A toy's remote has keys shaped like the sole of a right foot, two on each remote, so 200,000 a year. The key slides in a sole-shaped opening, about 15 by 9.6 mm, in a panel 2.4 mm thick. Heights are from the panel's back face.

Below it, a rubber mat carries the key on a round plunger, 3 mm across, whose top stands 1.7 mm above the datum under the key's centre. The mat gives way by 0.8 mm to make contact, and its dome begins 1.7 mm below the datum.

The key must stay in when the remote is shaken or picked at. It should be easy to feel, not sink below the panel when pressed, and not jam when a thumb presses one end with up to 30 N.

The key needs to stand proud, stay captive and slide freely. It is moulded in ABS.

Its top lies 4.5 mm above the panel's back, so it stands 2.1 mm out and is still 1.3 mm proud when pressed squarely. The height is for a thumb at one end: the far end of the rim stays against the panel, so the pressed end goes down 1.6 mm while the middle goes down 0.8 mm, and a top at 3.5 mm would sink 0.5 mm below the panel's face. Height alone isn't enough, since a harder push squashes the rubber, and each 0.1 mm of that under the middle costs 0.2 mm at the end. So three stops, one under the heel and two under the toe, reach to 2.4 mm below the panel's back. They land on the circuit board, 4.1 mm below the panel's back, when they have gone down 1.7 mm; the middle has then gone down 0.9 mm and made contact. The pressed end has gone down 1.7 × 15.2 / 14 = 1.8 mm and is still 0.3 mm proud.

The stops need two changes to other pieces. The mat's designer is asked for a hole 3.2 mm across under each stop, run out through the mat's edge where less than 1 mm of rubber would be left. The board's corner overhangs its supports by 15 mm and would give about 1 mm under 30 N, so the designer of the remote's rear shell is asked for a post 4 mm across behind the board, midway between the outer key's heel and the inner key's toe. The board will still give a little, and the 0.3 mm must cover that. So before the mould is cut, a printed key must be pressed at each end with up to 30 N, on the real mat with its holes and the board with its post; neither end may sink below the panel's face. The top edge is chamfered by 0.35 mm for the thumb.

The sides leave about 0.2 mm to the opening and taper by 1 degree for the mould. Tilted onto a stop, the key takes up about 0.3 mm of the 0.4 mm play along its length; that it doesn't jam under 30 N at one end is to be tested. Behind the panel a rim 0.6 mm wide and 0.9 mm thick holds the key in. It ends 0.8 mm above the top of the mat's dome, which goes down with the key; the mat sets the stroke, and the stops end a harder push. The rim also hides the gate.

A socket 3.1 mm across and 2.6 mm deep sits on the mat's plunger and centres the key. Two more hollows under heel and toe do no work. They thin what would be a solid block and leave 1.8 mm under the visible face, against sink marks. Beside the toe's hollow a lump about 3.8 mm thick remains, and over the socket 2.8 mm, where sink marks may still show.

CAD program (build123d, mm):

```python
"""Right foot key. z points out toward the thumb; the panel's back, from which heights are given, lies at z = 13.8."""

import math
from build123d import *

DRAFT = 0.7  # degrees, where a call gives no other; this key's sides have 1 and its hollows 2


def plane_at(axis, at):
    """The sketch plane square to an axis: it shows (y, z) for "x", (x, z) for "y" and (x, y) for "z"."""
    return {"x": Plane.YZ.offset(at), "y": Plane.XZ.offset(-at), "z": Plane.XY.offset(at)}[axis]


def along(axis, length=1.0):
    return Vector(*[length * (axis == name) for name in "xyz"])


def post(axis, at, start, end, d, draft=DRAFT):
    """A round boss, pin or hole, d across at start; it widens toward end by the draft."""
    length, frame = abs(end - start), Plane(plane_at(axis, start).from_local_coords(at), z_dir=along(axis, end - start))
    return Solid.make_cone(d / 2, d / 2 + length * math.tan(math.radians(draft)), length, frame) if draft else Solid.make_cylinder(d / 2, length, frame)


def tapered(outline, axis, start, end, grow=0.0, draft=DRAFT):
    """A ruled body through outline(grow), which widens from start toward end by the draft."""
    more = abs(end - start) * math.tan(math.radians(draft))
    return Solid.make_loft([(plane_at(axis, at) * outline(g)).face().outer_wire() for at, g in ((start, grow), (end, grow + more))], ruled=True)


def shape(corners, grow=0.0):
    """An outline through (u, v) or (u, v, radius) corners, grown all round."""
    points = [Vector(*c[:2]) for c in corners]
    count = len(points)
    turn = math.copysign(1, sum(points[k - 1].cross(points[k]).Z for k in range(count)))
    edges, marks = [], []
    for k, corner in enumerate(corners):
        into, out = (points[k] - points[k - 1]).normalized(), (points[(k + 1) % count] - points[k]).normalized()
        mitre = (into + out).cross(Vector(0, 0, turn)) / (1 + into.dot(out))
        tip, convex = points[k] + mitre * grow, math.copysign(1, turn * into.cross(out).Z)
        radius = max(corner[2] + convex * grow, 0.05) if len(corner) > 2 else 0
        reach, inward = radius * math.sqrt(max(mitre.dot(mitre) - 1, 0)), -convex * mitre.normalized()
        marks.append((tip - into * reach, tip + inward * radius * (mitre.length - 1), tip + out * reach))
    for k, (a, b, c) in enumerate(marks):
        edges.append(Edge.make_line(marks[k - 1][2], a))
        if (c - a).length > 1e-6:
            edges.append(Edge.make_three_point_arc(a, b, c))
    face = Face(Wire(edges))
    return face if face.normal_at().Z > 0 else -face


PANEL_BACK = 13.8
KEY_TOP = 18.3  # an end pressed down onto its stop stays above the panel's face
KEY_SKIN = 1.8  # left over the hollows under heel and toe
KEY_RIM = 0.6
KEY_RIM_T = 0.9
PLUNGER_D = 3
PLUNGER_TOP = 15.5
KEY_SHAPES = {"arrow": [(0, -4.9, 2.2), (5.3, 2.1, 2.3), (0, 3.9, 7), (-5.3, 2.1, 2.3)],
              "function": [(-3.85, 2.75, 0.9), (-3.85, -2.75, 3.7), (3.85, -2.75, 3.7), (3.85, 2.75, 0.9)],
              "power": [(-4, -4, 1.8), (4, -4, 1.8), (4, 4, 1.8), (-4, 4, 1.8)],
              "left foot": [(-4.7, 6, 4), (-3.6, -7.4, 2.2), (1.5, -7.4, 2.2), (2, -2, 8), (4.9, 2.6, 3), (4, 7.7, 3)]}
KEY_SHAPES["right foot"] = [(-x, y, r) for x, y, r in KEY_SHAPES["left foot"]]
KEY_HOLLOWS = {"left foot": [(0, 0), (0.3, 4.2), (-1, -4.4)], "right foot": [(0, 0), (-0.3, 4.2), (1, -4.4)]}  # the first takes the mat's plunger
KEY_STOPS = [(1, -6.5), (-2.4, 6.2), (2, 6)]  # under heel and toe; they pass through holes in the mat
KEY_STOP_D = 1.5
KEY_STOP_END = 11.4  # 1.7 above the board, so that they land just after contact
kind = "right foot"

with BuildPart() as key:
    add(tapered(lambda g: shape(KEY_SHAPES[kind], g), "z", KEY_TOP, PANEL_BACK, -0.08, 1))
    chamfer(key.faces().sort_by(Axis.Z)[-1].edges(), 0.35)
    extrude(plane_at("z", PANEL_BACK) * shape(KEY_SHAPES[kind], KEY_RIM), -KEY_RIM_T)
    add([post("z", at, KEY_STOP_END, PANEL_BACK - KEY_RIM_T / 2, KEY_STOP_D) for at in KEY_STOPS])
    add([post("z", at, PLUNGER_TOP if at == (0, 0) else KEY_TOP - KEY_SKIN, PANEL_BACK - KEY_RIM_T, PLUNGER_D + 0.1 - 0.9 * (at[1] < 0), 2) for at in KEY_HOLLOWS.get(kind, [(0, 0)])], mode=Mode.SUBTRACT)

result = key.part
```
